- The tube of an air cylinder; a piston runs in it and a cap is screwed into each end.
- Datum: either end face, as both ends are alike. The caps' shoulders stand 110 apart.
- Each cap has an M52 x 1 thread at depth 2.6 to 6.8, and ahead of it an O-ring of 1.5 cord on a 50 root, centred 1.6 deep, which wants 20 % squeeze.
- Piston: needs a 50 H9 bore. Its seal has a round bead, 50.6 free, and goes in through the thread.
- The ports of both caps must line up when tightened with 40 to 100 N m.
- Magnetic switches on a band must sense the piston through the wall.
- Pressure to 10 bar, no grease, weld spatter; 70 wide at most.
- 5,000 a year.

Drawn cylinder tube brings its bore ready-made, so only the ends are turned. Aluminium lets the switches see the magnet, and hard anodising gives the dry bore a wearing face. The coat closes the bore by 0.025, so the tube is bought that much over, at 50 F9. Threads and end faces stay bare: at 1 mm pitch, 0.0125 of coat on a face would turn a cap by 4.5 degrees.

Bare faces alone do not line up the ports: with thread starts left to chance, the caps could stop up to half a turn apart. So both starts lie on one line along the tube, each taken at its own end face. The program draws the threads plain, and the barrel's drawing states the line. A lathe with two spindles turns each face and its thread in one clamping, and hands the tube over in step, which keeps the line. The caps' designer is asked to time each cap's thread from its ports, so that the ports of both line up at 70 N m, the middle of the range.

At 55 outside the wall is 2.5, and 10 bar gives 1 × 50 / (2 × 2.5) = 10 MPa. The thinnest sealed place is the O-ring's mouth, 52.4 across, with 1.3 left. A flare to 53.2 eases the ring in.

The thread's core is 50.9, so the 50.6 bead passes it untouched. A slope of about 15 degrees then leads the bead into the bore.

CAD program (build123d, mm):

```python
"""Barrel."""

from build123d import *

BORE = 50
BARREL_D = 55
BARREL_L = 110
BREAK = 0.2  # broken edges
SPIGOT_THREAD = 52  # timed: both starts lie on one line along the tube, each taken at its own end face
SPIGOT_ROOT = 50
CORD_ROOM = 1.2  # the cord is squeezed 20 %
ANODISE = 0.025  # half of the coat grows out of the wall, and closes the bore by this much
BARREL_BORE = BORE + ANODISE
BARREL_MOUTH, BARREL_MOUTH_L = SPIGOT_ROOT + 2 * CORD_ROOM, 2.6
BARREL_FLARE, BARREL_FLARE_L = 53.2, 1.1  # 20 degrees, and wider than the thickest O-ring on its root
BARREL_THREAD_L = 7.5
BARREL_MINOR, BARREL_MINOR_L, BARREL_LEAD_L = 50.9, 8, 9.7  # the thread's core clears the free piston seal; 15 degrees lead into the bore
UP = (Align.CENTER, Align.CENTER, Align.MIN)


def half_section(*points, rounds=()):
    """Half of a round piece's section, from (diameter, z) corners; rounds: (corner's index, radius)."""
    with BuildSketch(Plane.XZ) as half:
        Polygon(*[(d / 2, z) for d, z in points], align=None)
        for index, radius in rounds:
            d, z = points[index]
            fillet(half.vertices().sort_by_distance((d / 2, z, 0))[0], radius)
    return half.sketch


BARREL_END = [
    (BARREL_FLARE, 0), (BARREL_MOUTH, BARREL_FLARE_L), (BARREL_MOUTH, BARREL_MOUTH_L), (SPIGOT_THREAD, BARREL_MOUTH_L + (BARREL_MOUTH - SPIGOT_THREAD) / 2),
    (SPIGOT_THREAD, BARREL_THREAD_L), (BARREL_MINOR, BARREL_THREAD_L), (BARREL_MINOR, BARREL_MINOR_L), (BARREL_BORE, BARREL_LEAD_L),
]

with BuildPart() as barrel:
    Cylinder(BARREL_D / 2, BARREL_L, align=UP)
    chamfer(barrel.edges().filter_by(GeomType.CIRCLE), BREAK)
    revolve(half_section((0, 0), *BARREL_END, *[(d, BARREL_L - z) for d, z in reversed(BARREL_END)], (0, BARREL_L)), Axis.Z, mode=Mode.SUBTRACT)

result = barrel.part
```
